- Closes the open side of a robot's wrist, an elbow-shaped tube, over its servo. It carries no arm load.
- Datum: the crossing of the tube's axis (X) and the output axis (Z).
- Shape to continue: a 58 mm tube along X that bends up into a 59 mm collar along Z. The outer curve takes 34 mm along X and 38 mm along Z.
- Frame edge in side view: up at X −35.2, level at Z 0.6 to X −5, up to Z 22.9 at X 0.8, down to Z 9.7 at X 31, with rounded corners.
- A lip on the frame stands 1.5 mm past this edge along the tube and 0.8 mm past it where it slopes across the collar, 1.3 mm under the outer surface.
- M2.5 threaded inserts face down at (−13, ±18.2, −2.5).
- The servo's sockets reach Z −18 between X −4.4 and X 15, with leads beside them. The one at the end, from X 9 to X 15, is 12.8 mm wide across the middle.
- Handled and wiped daily; must come off for service.
- 2,000 a year.

Nothing loads this cover but hands, so it can be thin; its surface and its fit to the frame matter more. I mould it in PC-ABS with a 2 mm wall, in a polished two-plate tool that opens along Z. The edge follows the frame with a 0.15 mm seam along the tube and across the collar. It is the frame's edge shifted 0.15 mm down and 0.15 mm along X. Across the collar, where the edge slopes, that shift alone would close the seam to 0.08 mm, so the cover's edge drops another 0.08 mm there. On the steep rise between the two the seam is up to 0.2 mm, and at the rounded top of that rise, where the edge is 0.15 mm along and 0.23 mm down, up to 0.27 mm. Inside, the wall steps back to pass the frame's lip with 0.15 mm of play, so the lip lines up the two surfaces.

Along the tube, up to X −4, the inside lies at Z −27 at the middle, 9 mm lower than the servo's sockets, which is room for the leads. Beyond that the cover curves up under the sockets, and a plain 2 mm wall would pass the corners of the one at X 15 by only 0.3 mm. Moulding tolerances can use that up, so the inside has a round relief there, 18 mm across and 0.5 mm deep. It makes the gap 0.8 mm and leaves 1.5 mm of wall.

Two M2.5 screws hold it. Their inserts are about 20 mm inside the curved skin, so each screw goes down an oval well with 1.5 mm walls, which thicken to 2 mm past a small ledge 8 mm inside. The head bears on a 3 mm floor that rests on the frame's boss. Both wells run along Z, the way the tool opens, so no slide is needed.

CAD program (CadQuery, mm):

```python
"""Wrist cover."""

import math
import cadquery as cq

GAP = 0.5
WRIST_FOOT, WRIST_FACE = 46, 44
RADIUS = 29
ROUNDS = (34, 38)
WELL_X = -13
COVER_WALL = 2
RELIEF, RELIEF_D, RELIEF_X = 0.5, 18, 15  # inside the wall, round the corners of the servo's end socket
DRAFT = 0.6
LEAN = math.tan(math.radians(DRAFT))
FLOOR = 3
SEAM = 0.15
SEAM_DROP = 0.08  # further down across the collar, where the slope would close the seam to 0.08
LIP_HEIGHT, LIP_INSET, LIP_PLAY = 1.5, 1.3, 0.15
CROTCH = 4  # radius inside each bend
SCREW_CLEAR = 2.9
FOOT_SEAM = 10.8
SEAM_Z, SEAM_RISE = 0.6, 1.5
WELL_OVAL, WELL_WALL, WELL_SEAT = (4.7, 3.1), 1.5, -2.5
WRIST_WELL_OUT = 0.62  # share of the half width
CAP_LENGTH = 8
CAP_LEDGE = 0.5
BEND_STEPS = 12


def oval(at, z0, z1, grow=0.0):
    """A cover's screw well, which has its nominal size where it meets the skin at `at`."""
    wires = []
    for z in (z0, z1):
        rx, ry = (r + grow + LEAN * (at[2] - z) for r in WELL_OVAL)
        wires.append(cq.Wire.assembleEdges([cq.Edge.makeEllipse(rx, ry, cq.Vector(at[0], at[1], z))]))
    return cq.Solid.makeLoft(wires, True)


def ellipse(section):
    """The outline of an elliptic section (inner point, outer point, half width), in four quarters."""
    (ax, az), (bx, bz), half = section
    centre = cq.Vector((ax + bx) / 2, 0, (az + bz) / 2)
    across = cq.Vector((bx - ax) / 2, 0, (bz - az) / 2)
    normal = across.cross(cq.Vector(0, 1, 0))
    return cq.Wire.assembleEdges(
        [cq.Edge.makeEllipse(across.Length, half, centre, normal, across, a, a + 90) for a in range(45, 405, 90)]
    )


def round_bend(start, middle, end):
    """Sections along a quarter turn from start to end, with the corner at middle."""
    sections = []
    for k in range(BEND_STEPS + 1):
        t = math.pi / 2 * k / BEND_STEPS
        s, c = math.sin(t), math.cos(t)

        def mix(p, q, r):
            return (1 - s) * p + (s + c - 1) * q + (1 - c) * r

        inner, outer = (tuple(mix(start[i][j], middle[i][j], end[i][j]) for j in (0, 1)) for i in (0, 1))
        sections.append((inner, outer, mix(start[2], middle[2], end[2])))
    return sections


def half_width(x):
    return RADIUS + LEAN * WRIST_FACE * (1 + x / WRIST_FOOT)


def skin(inset=0.0):
    """The outer body of the link, or the body that lies `inset` under its surface."""
    def collar(z):
        return RADIUS + LEAN * (WRIST_FACE - z) - inset

    r = RADIUS - inset
    inner, along, up = CROTCH + inset, ROUNDS[0] - inset, ROUNDS[1] - inset
    xi, xo = -collar(r), collar(-r)
    xa, xb, za, zb = xi - inner, xo - along, r + inner, up - r
    x, top = GAP / 2 + inset / 4 - WRIST_FOOT, WRIST_FACE - GAP / 2 - inset / 4

    foot = ((x, r), (x, -r), r)
    start = ((xa, r), (xb, -r), half_width((xa + xb) / 2) - inset)
    middle = ((xi, r), (xo, -r), collar(0))
    end = ((-collar(za), za), (collar(zb), zb), collar((za + zb) / 2))
    face = ((-collar(top), top), (collar(top), top), collar(top))

    lofts = [
        cq.Solid.makeLoft([ellipse(foot), ellipse(start)], True),
        cq.Solid.makeLoft([ellipse(s) for s in round_bend(start, middle, end)]),
        cq.Solid.makeLoft([ellipse(end), ellipse(face)], True),
    ]
    sides = [f for loft in lofts for f in loft.Faces() if f.geomType() != "PLANE"]
    ends = [cq.Face.makeFromWires(ellipse(s)) for s in (foot, face)]
    return cq.Workplane(obj=cq.Solid.makeSolid(cq.Shell.makeShell(sides + ends)))


def seam_line():
    """Corners (x, z, radius) of the seam in side view: along the tube's widest line, then up into the collar."""
    peak, low = (CROTCH + ROUNDS[1]) / 2 + SEAM_RISE, ROUNDS[1] - RADIUS + SEAM_RISE
    return [
        (FOOT_SEAM - WRIST_FOOT - LEAN * (60 + SEAM_Z), -60, 0),
        (FOOT_SEAM - WRIST_FOOT, SEAM_Z, 3),
        (-5, SEAM_Z, 0.47 * min(ROUNDS)),
        (0.8, peak + 0.4, 2.5),
        (RADIUS + 2, low - 2 * (peak - low) / RADIUS, 0),
    ]


def above(line, shift=(0, 0), reach=250):
    """All that lies on the +Z side of a line in side view."""
    line = [(x + shift[0], z + shift[1], radius) for x, z, radius in line]
    points = [(-reach, line[0][1]), *[(x, z) for x, z, _ in line], (reach, line[-1][1]), (reach, reach), (-reach, reach)]
    side = cq.Workplane("XZ").workplane(offset=-reach).polyline(points).close().extrude(2 * reach)
    for x, z, radius in line:
        if radius:
            side = side.edges(cq.selectors.NearestToPointSelector((x, 0, z))).fillet(radius)
    return side


def frame_side(past=0.0):
    """The frame's side of the seam, reaching `past` it into the cover."""
    return above(seam_line(), (past, -past))


# Where the cover's screws meet the skin.
wells = [
    (WELL_X, s * WRIST_WELL_OUT * half_width(WELL_X), -RADIUS * math.sqrt(1 - WRIST_WELL_OUT ** 2))
    for s in (-1, 1)
]

seam = seam_line()
edge = seam[:-2] + [(x, z - SEAM_DROP, radius) for x, z, radius in seam[-2:]]

cavity = skin(COVER_WALL)
for at in wells:
    cavity = cavity.cut(cq.Workplane(obj=oval(at, WELL_SEAT, -45, WELL_WALL)), clean=False)

lip = skin(LIP_INSET - LIP_PLAY).intersect(frame_side(LIP_HEIGHT + 2 * SEAM), clean=False)

relief_pin = cq.Solid.makeCone(RELIEF_D / 2, RELIEF_D / 2 + LEAN * 30, 30).moved(
    cq.Location(cq.Plane(origin=(RELIEF_X, 0, -30), xDir=(0.6, 0.8, 0), normal=(0, 0, 1)))
)
relief = skin(COVER_WALL - RELIEF).intersect(cq.Workplane(obj=relief_pin), clean=False)

cover = (
    skin()
    .cut(above(edge, (SEAM, -SEAM)), clean=False)
    .cut(cavity, clean=False)
    .cut(lip, clean=False)
    .cut(relief, clean=False)
)
for at in wells:
    for tool in (
        oval(at, at[2] + CAP_LENGTH, -45),
        oval(at, WELL_SEAT - FLOOR, at[2], -CAP_LEDGE),
        cq.Solid.makeCylinder(SCREW_CLEAR / 2, FLOOR + 2, cq.Vector(at[0], at[1], WELL_SEAT - FLOOR - 1)),
    ):
        cover = cover.cut(cq.Workplane(obj=tool), clean=False)

result = cover
```
